- The part is the upper front of a robot's bumper, which floats 20 mm rearward when touched. It also carries two cameras.
- Datum: floor under the robot's middle; x rearward, y sideways, z up.
- Lower edge: z 166, above a scanner slot.
- Plan: front at x -392 between y ±280, then slanting back to (-298, ±364.5). Fixed skirts stand outside y ±368.5.
- Camera frames: rounded slots 182 x 48 mm, centred at y ±156, z 310.
- Two guide rods act on the front wall's inside at y ±230, z 352.5, with up to 36 N each.
- Behind and above: a fixed panel with its underside at z 405. Its rounded front edge begins at about x -290. No gap may open to it.
- The deck's front edge, at x -266, z 399 to 405, must end the stroke.
- A light strip lies on top; its lead is 3 mm thick.
- Public halls, knocks and cleaning. 60 a year.

I make the shell from one 1.5 mm DC01 blank, laser-cut and folded. The two cheeks and the top ledge all fold from the front wall. Only the slanting corners between ledge and cheeks stay open, and they are welded before powder coating.

The ledge rises from z 379 at the front to about z 403 at the rear. There it turns level into a tongue that runs back to x -286. The tongue ends under the fixed panel's front edge at rest and slides further in when the nose is pushed, so no gap opens. A 12 mm lip folds down from its end and meets the deck after 20 mm. The same fold stiffens the long rear edge.

The camera openings are 182.8 x 48.8 mm, 0.4 mm clear all round, to take the coating and small errors. A 4 mm hole in the ledge passes the light's lead.

The part in build123d (millimetres):

```python
"""Upper nose."""

import math
from build123d import *

X, Y, Z = Vector(1, 0, 0), Vector(0, 1, 0), Vector(0, 0, 1)
SIDES = (-1, 1)  # left, right
HALF_LENGTH, HALF_WIDTH = 392, 370
SIDE_X, END_Y = 292, 280  # where the cut corners of the base begin
NOSE_Z = 379
BELT_Z = 405
SLOT_HIGH = 166
SKIN = 1.5
RELIEF = 2
NOSE_Y = HALF_WIDTH - SKIN - 4  # the nose ends short of the skirts, to slide back between them
NOSE_X = -SIDE_X - (HALF_WIDTH - NOSE_Y) * (HALF_LENGTH - SIDE_X) / (HALF_WIDTH - END_Y)
TONGUE_X, TONGUE_LIP = -SIDE_X + 6, 12
CAMERA_Y = 156
CAMERA_Z = 310
BEZEL_L = 182
BEZEL_W = 48
GLOW_W = 6
GLOW_IN = 4


def place(point, z=Z, x=None):
    """A frame at a point, by its z and x."""
    z = Vector(z).normalized()
    return Location(Plane(Vector(point), x_dir=x if x is not None else Y.cross(z) if abs(z.Y) < 0.9 else X, z_dir=z))


def rim(corners):
    return list(zip(corners, [*corners[1:], corners[0]]))


def facing(corners):
    return sum((a.cross(b) for a, b in rim(corners)), Vector()).normalized()


def set_back(corners, by):
    """A flat outline with each edge moved inward; by gives one distance, or one for each edge."""
    corners = [Vector(c) for c in corners]
    by = by if isinstance(by, list) else [by] * len(corners)
    inward = [facing(corners).cross(b - a).normalized() for a, b in rim(corners)]
    moved = []
    for k, corner in enumerate(corners):
        c = inward[k - 1].dot(inward[k])
        moved.append(corner + (inward[k - 1] * (by[k - 1] - c * by[k]) + inward[k] * (by[k] - c * by[k - 1])) / (1 - c * c))
    return moved


def in_line(first, second):
    way = (first[1] - first[0]).normalized()
    low, high = sorted((p - first[0]).dot(way) for p in second)
    return all((p - first[0]).cross(way).length < 1e-4 for p in second) and min(high, (first[1] - first[0]).length) - max(low, 0) > 1


def folded(t, inside, *panels, seams=(), reliefs=()):
    """A sheet of thickness t from the corners of its panels on one face; the metal of the first lies toward the point inside.
    Panels that share an edge are bent there with an inner radius of t. seams: (panel, corner, corner, gap) is a cut edge, set back by the gap.
    reliefs: corners where two bends meet, and both end short."""
    panels = [[Vector(c) for c in panel] for panel in panels]
    cut = lambda k, edge: [gap for n, a, b, gap in seams if n == k and in_line(edge, (Vector(a), Vector(b)))]
    if facing(panels[0]).dot(Vector(inside) - panels[0][0]) > 0:
        panels[0].reverse()
    links = []
    for k in range(1, len(panels)):
        n, hinge, root = next((n, e, f) for n in range(k) for e in rim(panels[n]) for f in rim(panels[k]) if in_line(e, f) and not cut(n, e) + cut(k, f))
        if (hinge[1] - hinge[0]).dot(root[1] - root[0]) > 0:
            panels[k].reverse()
        links.append((n, rim(panels[n]).index(hinge), k, next(j for j, f in enumerate(rim(panels[k])) if in_line(hinge, f))))
    gaps = [[sum(cut(k, edge)) for edge in rim(panel)] for k, panel in enumerate(panels)]
    bends = []
    for n, i, k, j in links:
        a, b = rim(panels[n])[i]
        turn, angle = facing(panels[n]).cross(facing(panels[k])).normalized(), facing(panels[n]).get_angle(facing(panels[k]))
        radius = 2 * t if turn.dot(b - a) > 0 else -t
        gaps[n][i] = gaps[k][j] = abs(radius) * math.tan(math.radians(angle / 2))
        bends.append((turn, angle, radius))
    flats = [set_back(panel, gap) for panel, gap in zip(panels, gaps)]
    with BuildPart() as sheet:
        for flat in flats:
            extrude(Face(Wire.make_polygon(flat)), amount=t, dir=-facing(flat))
        for (n, i, k, j), (turn, angle, radius) in zip(links, bends):
            (a, b), normal = rim(flats[n])[i], facing(flats[n])
            way = (b - a).normalized()
            low, high = sorted((p - a).dot(way) for p in rim(flats[k])[j])
            a, b = a + way * max(low, 0), a + way * min(high, (b - a).length)
            a, b = (p + way * s * RELIEF * any((p - corner).length < 5 * t for corner in reliefs) for p, s in [(a, 1), (b, -1)])
            add(Solid.revolve(Face(Wire.make_polygon([a, b, b - normal * t, a - normal * t])), angle, Axis(a - normal * radius, turn)))
    return sheet.part


def flange(a, b, inward, width, mitres=(0, 0)):
    """The corners of a flange on the edge a to b; its ends lean in by the mitre angles."""
    a, b = Vector(a), Vector(b)
    way = (b - a).normalized()
    across = (Vector(inward) - way * Vector(inward).dot(way)).normalized() * width
    first, last = (way * width * math.tan(math.radians(m)) for m in mitres)
    return [a, b, b + across - last, a + across + first]


def holes(d, points, axis=Z, reach=8):
    """Cuts holes through the sheet or wall at these points."""
    with Locations(*[place(p, axis) for p in points]):
        Cylinder(d / 2, 2 * reach, mode=Mode.SUBTRACT)


def spot(frame, x=0, y=0, z=0):
    return (frame * Pos(x, y, z)).position


def out_of(frame):
    return Plane(frame).z_dir


LEDGE_FRAME = place((-HALF_LENGTH, 0, NOSE_Z), (NOSE_Z - BELT_Z, 0, HALF_LENGTH - SIDE_X), -Y)
CAMERA_FRAMES = [place((-HALF_LENGTH, s * CAMERA_Y, CAMERA_Z), -X, -Y) for s in SIDES]
LEDGE_DEPTH = math.hypot(HALF_LENGTH - SIDE_X, BELT_Z - NOSE_Z)
LEDGE = [(-END_Y, 0), (END_Y, 0), (HALF_WIDTH, LEDGE_DEPTH), (-HALF_WIDTH, LEDGE_DEPTH)]
GLOW_LEAD = spot(LEDGE_FRAME, *set_back(LEDGE, [0, 0, LEDGE_DEPTH / 2, GLOW_IN + GLOW_W / 2])[3])  # under the strip

# The ledge ends in a tongue, which slides under the front panel until its lip meets the deck
top = NOSE_Z + (BELT_Z - NOSE_Z) * (NOSE_X + HALF_LENGTH) / (HALF_LENGTH - SIDE_X)
low, brow, belt = ([Vector(x, s * y, z) for s in SIDES] for x, y, z in [(-HALF_LENGTH, END_Y, SLOT_HIGH), (-HALF_LENGTH, END_Y, NOSE_Z), (NOSE_X, NOSE_Y, top)])
chin = [p + Z * (SLOT_HIGH - top) for p in belt]
cheeks = [[low[k], chin[k], belt[k], brow[k]] for k in (0, 1)]
seams = [seam for k in (0, 1) for seam in [(1 + k, brow[k], belt[k], 0), (3, brow[k], belt[k], SKIN + 0.3)]]
tongue = flange(belt[0] + Y * 5, belt[1] - Y * 5, X, TONGUE_X - NOSE_X)
with BuildPart() as nose:
    add(folded(SKIN, (0, 0, NOSE_Z), [low[0], low[1], brow[1], brow[0]], *cheeks, [brow[0], brow[1], belt[1], belt[0]], tongue, flange(*tongue[2:], -Z, TONGUE_LIP), seams=seams))
    with BuildSketch(*[Plane(f) for f in CAMERA_FRAMES]):
        SlotOverall(BEZEL_L + 0.8, BEZEL_W + 0.8)
    extrude(amount=-SKIN, mode=Mode.SUBTRACT)
    holes(4, [GLOW_LEAD], out_of(LEDGE_FRAME), 3)

result = nose.part
```
